Small hydraulic cylinders on a truck's mast end in rod ends, each held by a 25 mm pin between two lugs. One design should serve every place, with 1,400 needed a year. The lugs are welded to flat plates whose surface lies 35 mm from the pin's centre, and the two of a pair stand 22 mm apart. A flange on the pin is held by an M6 screw 22 mm from the pin's centre, toward the plate. The largest force is 22.6 kN for a pair, and at some places it acts parallel to the plate.

A force parallel to the plate is the hard case, because it bends the lug over its foot. Each lug takes 11.3 kN at a lever of 35 mm, or 396 N m. With a foot 60 mm wide and 10 mm thick, the section modulus is 6,000 mm³ and the stress 66 MPa. S355 leaves room for the weld and for shocks.

From the foot the outline narrows to 52 mm and ends in corners of 25 mm radius round the pin. About 15 mm of steel remains beside and beyond the hole. The pin's pressure is 45 MPa.

The screw's hole lies on the lug's middle line, where bending stress is nil, with 6.5 mm of steel between it and the pin's hole.

The lug is symmetrical, so the same piece fits on either side of a rod end and in any direction. It is laser-cut, and the pin's hole is reamed.

CAD program (FreeCAD, mm):

```python
"""Clevis lug."""

import FreeCAD as App
import Part
from FreeCAD import Vector

PIN_D = 25
PIN_FLAG = 22
CLEVIS_REACH = 35
CLEVIS_T = 10


def make_clevis_lug():
    """Its foot lies toward +x."""
    z = -CLEVIS_T / 2
    points = [
        Vector(CLEVIS_REACH, -30, z),
        Vector(CLEVIS_REACH, 30, z),
        Vector(-28, 26, z),
        Vector(-28, -26, z),
    ]
    outline = Part.makePolygon(points + points[:1])
    lug = Part.Face(outline).extrude(Vector(0, 0, CLEVIS_T))

    corners = [e for e in lug.Edges
               if e.CenterOfMass.x < -27 and abs(e.CenterOfMass.z) < 0.01
               and e.BoundBox.ZLength > CLEVIS_T / 2]
    lug = lug.makeFillet(25, corners)

    pin_hole = Part.makeCylinder(PIN_D / 2, CLEVIS_T, Vector(0, 0, z))
    flag_hole = Part.makeCylinder(6 / 2, CLEVIS_T, Vector(PIN_FLAG, 0, z))
    return lug.cut(pin_hole).cut(flag_hole)


result = make_clevis_lug()
Part.show(result)
```
